This spindle pushes and pulls a globe valve's stem with 500 N, or up to 1,000 N by hand key, and must stay put without power; it slides but does not turn. In heights above the valve neck's foot, its lower end travels from 39.75 to 57.75 mm between stops, a 12 mm bush guides it from 73.5 to 81.5, and a turning nut has a Tr10 x 2 thread from 100 to 113 with a 12.4 mm bore below. The lower end fits a coupler's 6.5 mm bore, with a 2.5 mm cross pin 3.25 mm up and the coupler's top 8.55 mm up; a boot's bead, 9.9 mm in bore and 1.3 mm high, sits 12.85 mm up, and an M5 screw holds a 15 mm stop washer on top. The lower end is exposed to damp at 0 to 50 °C, and 50,000 are needed yearly.

The Tr10 x 2 thread holds the valve without a brake. Its lead angle is atan(2 / (π × 9)) = 4.0°, against a friction angle of about 6° at a coefficient of 0.10.

I turn it from 303 stainless, which cuts well and resists damp where the end is exposed. The weakest section is at the cross hole, where a 6.47 mm end keeps about 17 mm²: 1,000 / 17 = 59 MPa.

The 11.95 mm shank does two jobs. It is long enough to fill the bush over the whole travel, with 0.5 mm to spare at the lowest point. Its upper shoulder also meets the step in the nut and forms the upper stop. The stop washer on the other end forms the lower one, and its M5 thread is 11.5 mm deep.

Between shank and thread a 4 mm relief is turned to 7.3 mm, just under the 7.5 mm thread root, so the threading insert can run out. A 10.5 mm groove carries the boot's bead.

CAD program (FreeCAD, mm):

```python
"""Spindle, upright, with its lower end at z = 0.

COUPLER, SPINDLE_Z, BOOT_Z, NUT_STEP and NUT_TOP are heights above the valve neck's foot, with the spindle 4 mm below its upper stop.
BRIDGE_TOP, SLOT_Z and CROSS_PIN_Z are heights above the coupler's underside.
"""

from math import radians, tan

import FreeCAD as App
import Part
from FreeCAD import Vector

COUPLER = 44.5
BRIDGE_TOP = 17.8
CORE_BORE = 6.5
SLOT_Z = 4.3
CROSS_PIN_Z = 12.5
CATCH_T = 3
STEM_HEAD = 1.8
THREAD_D = 10
LEAD = 2
THREAD_ROOT = 0.65
RETRACT = 4
EXTEND = 14
STOP_THREAD = 11.5
SHANK_D = 12
NUT_STEP = 100
NUT_TOP = 113
SPINDLE_Z = COUPLER + SLOT_Z + CATCH_T + STEM_HEAD + 0.15
CROSS_PIN_D = 2.5


def outline(corners):
    points = [Vector(x, 0, z) for x, z in corners]
    return Part.makePolygon(points + points[:1])


def turned(profile):
    """A profile of (diameter, z), revolved about an upright axis."""
    corners = [(0, profile[0][1]), *[(d / 2, z) for d, z in profile], (0, profile[-1][1])]
    return Part.Face(outline(corners)).revolve(Vector(0, 0, 0), Vector(0, 0, 1), 360)


BOOT_Z = 66.6
BOOT_GROOVE_D = 10.5
BOOT_BEAD = 1.3


def from_foot(profile):
    return [(d, z - profile[0][1]) for d, z in profile]


SHANK_END, SHANK_TOP, THREAD_TOP, RELIEF_D = COUPLER + BRIDGE_TOP + 0.15, NUT_STEP - RETRACT, NUT_TOP + EXTEND, 7.3
SPINDLE_PROFILE = from_foot([
    (CORE_BORE - 0.63, SPINDLE_Z), (CORE_BORE - 0.03, SPINDLE_Z + 0.3), (CORE_BORE - 0.03, SHANK_END), (SHANK_D - 1.05, SHANK_END),
    (SHANK_D - 0.05, SHANK_END + 1), (SHANK_D - 0.05, SHANK_TOP), (RELIEF_D, SHANK_TOP), (RELIEF_D, SHANK_TOP + 4), (THREAD_D, SHANK_TOP + 4),
    (THREAD_D, THREAD_TOP - 1.3), (RELIEF_D, THREAD_TOP)])


def groove(shape, d, z0, z1):
    ring = Part.makeCylinder(15, z1 - z0, Vector(0, 0, z0))
    ring = ring.cut(Part.makeCylinder(d / 2, z1 - z0, Vector(0, 0, z0)))
    return shape.cut(ring)


def thread_groove(shape, root_d, open_d, origin, z0, z1):
    """The right-hand groove of the trapezoidal thread, a turn at a time from z0 to z1."""
    half = THREAD_ROOT / 2 + abs(open_d - root_d) / 2 * tan(radians(15))
    section = [(root_d / 2, -THREAD_ROOT / 2), (open_d / 2, -half), (open_d / 2, half), (root_d / 2, THREAD_ROOT / 2)]
    helix = Part.Wire(Part.makeHelix(LEAD, LEAD, THREAD_D / 2).Edges)
    turn = helix.makePipeShell([outline(section)], True, True)
    for z in range(z0, z1, LEAD):
        shape = shape.cut(turn.translated(Vector(0, 0, z - origin)))
    return shape


top = THREAD_TOP - SPINDLE_Z
part = turned(SPINDLE_PROFILE)
part = thread_groove(part, THREAD_D - LEAD - 0.5, THREAD_D + 0.2, SPINDLE_Z, NUT_STEP - LEAD, THREAD_TOP)
part = groove(part, BOOT_GROOVE_D, BOOT_Z - SPINDLE_Z, BOOT_Z + BOOT_BEAD - SPINDLE_Z)
down = Vector(0, 0, -1)
part = part.cut(Part.makeCylinder(5 / 2, STOP_THREAD, Vector(0, 0, top), down))  # for the stop washer's screw
part = part.cut(Part.makeCylinder(4.2 / 2, STOP_THREAD + 2, Vector(0, 0, top), down))
part = part.cut(Part.makeCylinder(CROSS_PIN_D / 2, 10, Vector(0, -5, COUPLER + CROSS_PIN_Z - SPINDLE_Z), Vector(0, 1, 0)))

result = part
Part.show(result)
```
